Fourteen pouch cells stand side by side in a drone battery, and each must be joined in series to the next. Design the connector.
- Cell pitch: 13.7 mm. Each cell has two folded aluminium tabs with flat tops, 6 × 20 mm, the 6 mm along the row.
- Connectors alternate between two rows, so in one row they follow each other every 27.4 mm and must not touch.
- An insulating film lies 5.5 mm above the tabs.
- Current: 231 A at the drone's rated 24 kW, and 500 A at most, in bursts.
- Joined by laser from above, on the finished stack, without overheating the cells.
- 78,000 a year.

The tabs are aluminium, so the link is too: welding like to like avoids brittle joints. The cells must be ordered so: a lithium cell's negative tab is normally copper, and needs an aluminium end joined on by the cell's maker. Welded straight to copper, every link would have one brittle joint. Soft 1050-H14 conducts well and welds cleanly. A flat, grooved rectangle at 78,000 a year is a job for blanking from strip.

Over the two tabs the distance is 13.7 + 6 = 19.7 mm. The link is 21.7 mm long, so it covers both with 1 mm to spare at each end for placing. That leaves 5.7 mm to the next link in the row. Its width is the tab's full 20 mm.

At 1.9 mm thick the section is 38 mm², and 231 A makes 6.1 A/mm². At 500 A it is 13 A/mm². It stands 3.6 mm clear of the film. The corners are rounded to 2 mm.

A plain link would be too thick to weld safely. The laser would have to melt through all 1.9 mm to reach tab foil of a few tenths of a millimetre, and could easily pierce it and overheat the cell. So the link has a groove in its top over the middle of each tab, 3 mm wide and 1.1 mm deep, pressed into the strip before blanking. That leaves 0.8 mm to weld through. It also leaves only 16 mm² for the current there, which makes 14 A/mm² at 231 A and 31 A/mm² at 500 A. Between tab centres the resistance is about 0.013 milliohm, so a link gives off some 0.7 W and 3.3 W, and at 500 A its 1.9 g warm by some 2 K a second, so by 20 K in a burst of ten seconds, which it bears. Trial welds must still show that the foil stays whole and the cell cool.

Each link also takes a balance lead, which is drawn to end on its top over the middle of a tab, and so over a groove. The wiring's designer is asked to move it 3 mm toward the link's middle, onto the full thickness.

The part in build123d (millimetres):

```python
"""Tab link."""

from functools import cache
from build123d import *

CELL_T = 13.7
TAB_W = 20
LINK_T = 1.9
WELD_GROOVE = (3, 1.1)  # wide and deep, over the middle of each tab: the laser welds through what is left
X = Vector(1, 0, 0)
Z = Vector(0, 0, 1)


def four(x, y):
    return [(x, y), (-x, y), (-x, -y), (x, -y)]


def prism(points, z0, z1, draft=0, r=0, mode=Mode.ADD):
    """An outline at z0, extruded to z1; with draft it narrows on the way."""
    way = 1 if z1 > z0 else -1
    with BuildSketch(Plane((0, 0, z0), X, Z * way), mode=Mode.PRIVATE) as plan:
        with BuildLine():
            Polyline([(x, y * way) for x, y in points], close=True)
        make_face()
        if r:
            fillet(plan.vertices(), r)
    face = plan.sketch.face()
    return extrude(face if face.normal_at().Z * way > 0 else -face, abs(z1 - z0), taper=draft, mode=mode)


def block(length, width, z0, z1, draft=0, r=0, centre=(0, 0), mode=Mode.ADD):
    return prism([(centre[0] + x, centre[1] + y) for x, y in four(length / 2, width / 2)], z0, z1, draft, r, mode)


@cache
def make_tab_link():
    with BuildPart() as link:
        block(CELL_T + 8, TAB_W, 0, LINK_T, r=2)
        for s in (1, -1):
            block(WELD_GROOVE[0], TAB_W + 2, LINK_T - WELD_GROOVE[1], LINK_T + 1, centre=(s * CELL_T / 2, 0), mode=Mode.SUBTRACT)
    return link.part


result = make_tab_link()
```
